- Guides the rear end of a flexible track on a pool robot. It isn't driven, except by the track.
- Datum: the body's side wall, on the wheel's axis, outward (mm).
- It runs on a fixed acetal journal, 34 across at the wall end and 33.6 at the tip, between a flange that ends at 1.7 and a disc, 43 across, at 22.
- Track: from 1.5 to 36 outward, inside radius 71 as moulded. It needs about 0.6% of stretch.
- Lugs inside the track: one each 10° round the wheel, 3.5 high, 5.5 wide at the root and 3 at the tip, from 14.4 to 31.6 outward.
- A cap closes the outer side at 32, held at three points on radius 54. There its sleeves reach in to 28, each for a 2.9 x 9.5 thread-forming screw. A ring on the cap, up to 131.3 across, centres it in the rim.
- Load: 95 N track pull and 40 N weight, at 20 rpm.
- Sandy pool water. 60,000 a year.

Stretch comes from the radius: 71.8 mm instead of 71 makes the loop 5 mm longer, or 0.6%. The rim has that radius on average: for the mould it tapers from 72.05 at its widest, near the inner edge, to 71.55 at the outer one. With 71.8 only at its widest, its mean of 71.55 would give 3.5 mm or 0.4%, a third less than the track needs. The drive wheel's rim needs the same 0.25 mm more in radius, which is asked of its designer; without it the loop grows by only 4.2 mm, or 0.5%. The rim has 36 notches, each 0.45 to 0.6 mm deeper than a lug, so that the belt rests on the rim and not on its lugs.

Acetal runs in water without grease. Against an acetal journal it would be a poor dry pair, but here it is wet, slow and lightly loaded: 103 N on 34 x 19.7 mm is 0.15 MPa. The bore follows the journal's taper with 0.15 mm of radial play, and the hub has 0.3 mm at each end.

A solid wheel would be heavy and would warp, so a 3 mm web joins hub and rim, with six windows and six ribs. The rim steps inward behind each notch to keep its wall. The mould halves meet in the web and need no slides. Three bosses on radius 54 take the cap's screws.

The part in CadQuery (millimetres):

```python
"""Rear wheel. Z points outward along its axis; z = 0 is the wheel's inner face, 2 mm out from the body's side wall."""

import math
import cadquery as cq

WALL = 3
DRAFT = 0.6
LEAN = math.tan(math.radians(DRAFT))
Z = cq.Vector(0, 0, 1)
SMALL_PILOT = 2.3
SMALL_BOSS = 6.4
AXLE_Z = 81
RIB_H, BELT = 5.5, 4.5
BELT_R = AXLE_Z - RIB_H - BELT  # inside of the belt, as moulded
WHEEL_R = BELT_R + 0.8  # mean of the tapered rim; stretches the belt by 0.6%, and gives the notches the pitch of its lugs
RIBS_ROUND = 36
LUG_H, LUG_ROOT, LUG_TIP = 3.5, 5.5, 3
WHEEL_W = 30
WHEEL_FLANGE = 3
WEB_Z, RIM_R = 9, WHEEL_R - 4.1
NOTCH_R = WHEEL_R - LUG_H - 0.7  # floor of the notches
BACKING_R = NOTCH_R - 2
JOURNAL_D = 34
JOURNAL_L = 22
CAP_SCREWS, CAP_SCREW_R, CAP_SINK = 3, 54, 4


def peg(at, d, length, way=Z):
    """A boss or core pin with draft: it starts at `at`, and is d across at its tip."""
    return cq.Solid.makeCone(d / 2 + length * LEAN, d / 2, length, cq.Vector(*at), way)


def pilot_hole(at, d, depth, way=Z):
    """A cored hole for a thread-forming screw, d across at half its depth."""
    return peg(at, d - depth * LEAN, depth, way)


def spokes(r1, r2, width, z1, z2, count):
    """Blocks with draft, set round the axis from r1 to r2, that narrow from z1 to z2."""
    return (
        cq.Workplane("XY", origin=(0, 0, z1))
        .polarArray((r1 + r2) / 2, 0, 360, count)
        .rect(r2 - r1, width)
        .extrude(z2 - z1, taper=DRAFT)
    )


def around(shape, count, r=0, start=0):
    """Copies of a shape, turned about Z."""
    return cq.Workplane("XY").polarArray(r, start, 360, count).eachpoint(lambda loc: shape.moved(loc))


def wheel_body():
    """Notched rim, windowed web and hub."""
    web, hub = WEB_Z + WALL, JOURNAL_L - 2.3
    bore = JOURNAL_D / 2 + 0.15
    wheel = (
        cq.Workplane("XZ")
        .polyline([
            (bore, 0), (bore + 2.8, 0), (bore + 3, WEB_Z), (RIM_R, WEB_Z),
            (RIM_R + 0.2, 0), (WHEEL_R + 0.2, 0), (WHEEL_R + 0.25, WHEEL_FLANGE / 2),
            (WHEEL_R - 0.25, WHEEL_W), (RIM_R + 0.3, WHEEL_W), (RIM_R, web),
            (bore + 3, web), (bore + 2.9, hub), (bore - hub * LEAN, hub),
        ])
        .close()
        .revolve(360, (0, 0, 0), (0, 1, 0))
    )

    floor, mouth = (LUG_TIP + 0.7) / 2, (LUG_ROOT + 1.8) / 2
    notch = (
        cq.Workplane("XY", origin=(0, 0, WHEEL_W))
        .polyline([(NOTCH_R, floor), (NOTCH_R, -floor), (WHEEL_R + 1, -mouth), (WHEEL_R + 1, mouth)])
        .close()
        .extrude(web - WHEEL_W, taper=DRAFT)
    )
    # the rim steps in behind each notch
    wheel = wheel.union(spokes(BACKING_R, RIM_R + 1, LUG_TIP + 4.6, web - 1, WHEEL_W, RIBS_ROUND))
    wheel = wheel.cut(around(notch.val(), RIBS_ROUND))

    wheel = wheel.union(spokes(bore + 2, BACKING_R + 1, 2.2, web - 1, hub - 1, 2 * CAP_SCREWS))

    c, s = math.cos(math.radians(13)), math.sin(math.radians(13))
    inner, outer = CAP_SCREW_R - 8, CAP_SCREW_R + 8
    window = (
        cq.Workplane("XY", origin=(0, 0, WEB_Z))
        .moveTo(outer * c, -outer * s)
        .threePointArc((outer, 0), (outer * c, outer * s))
        .tangentArcPoint((inner * c, inner * s), relative=False)
        .threePointArc((inner, 0), (inner * c, -inner * s))
        .tangentArcPoint((outer * c, -outer * s), relative=False)
        .close()
        .extrude(WALL)
    )
    wheel = wheel.cut(around(window.val(), 2 * CAP_SCREWS, start=180 / (2 * CAP_SCREWS)))

    boss = peg((0, 0, web - 1), SMALL_BOSS, WHEEL_W - CAP_SINK - web + 1)
    pilot = pilot_hole((0, 0, WHEEL_W - CAP_SINK), SMALL_PILOT, WHEEL_W - CAP_SINK - web, cq.Vector(0, 0, -1))
    wheel = wheel.union(around(boss, CAP_SCREWS, CAP_SCREW_R))
    return wheel.cut(around(pilot, CAP_SCREWS, CAP_SCREW_R))


result = wheel_body()
```
